A post holds the front bearing of a friction drive. This part fixes the post to the deck.
- Datum: the post's axis on the deck; rear is positive y.
- Post: 20 mm across, ending in a 12 mm spigot 4 mm long.
- Deck: two M6 threads at (±25, −25). The deck ends at y −42.
- The bearing's centre is 100 mm above the deck.
- Load there: 2.3 kN down, and up to 0.86 kN sideways (x) in either direction.
- During assembly the post must be able to move a little, until the drive roller lies equally on both wheels; then it is locked.
- Indoors, dusty. 300 a year.

The side force tips the post with 0.86 kN × 100 mm = 86 N m. A foot 68 mm wide lets the downward load hold most of it: 2.3 kN × 34 mm = 78 N m. The two screws need to hold only the rest and to stop sliding.

It is laser cut from 5 mm S235, 68 × 60 mm, which welds readily to the post. With the load out at one edge, the plate bends beside the post's weld with 2.3 kN × 20 mm = 46 N m over 250 mm³. That is 184 MPa, under the 235 of the steel, and I wouldn't go thinner.

The plate is set 8 mm forward of the post to reach round the screws, and ends 4 mm inside the deck's edge. Its screw holes are 7 mm for M6, which gives 0.5 mm of float each way. A 12.2 mm hole centres the post's spigot for welding.

CAD program (CadQuery, mm):

```python
"""Post foot."""

import cadquery as cq

CORNER_R = 2
SUPPORT_Y = -68
POST_SPIGOT_D = 12
FOOT_W, FOOT_D, FOOT_T, FOOT_Y = 68, 60, 5, -76
FOOT_SCREW, FOOT_SCREW_X, FOOT_SCREW_Y = (6, 14), 25, -93
FOOT_HOLES = [(side * FOOT_SCREW_X, FOOT_SCREW_Y) for side in (-1, 1)]
FLOAT_HOLE = {6: 7, 12: 14.5}  # ISO 273 coarse, by thread: the foot moves until the roller lies on both wheels alike
PANEL_PLAY = 0.2

foot = (
    cq.Workplane("XY")
    .center(0, FOOT_Y - SUPPORT_Y)
    .rect(FOOT_W, FOOT_D)
    .extrude(FOOT_T)
    .edges("|Z")
    .fillet(CORNER_R)
)
foot = (
    foot.faces(">Z")
    .workplane(origin=(0, 0, FOOT_T))
    .hole(POST_SPIGOT_D + PANEL_PLAY)
    .faces(">Z")
    .workplane(origin=(0, 0, FOOT_T))
    .pushPoints([(x, y - SUPPORT_Y) for x, y in FOOT_HOLES])
    .hole(FLOAT_HOLE[FOOT_SCREW[0]])
)

result = foot
```
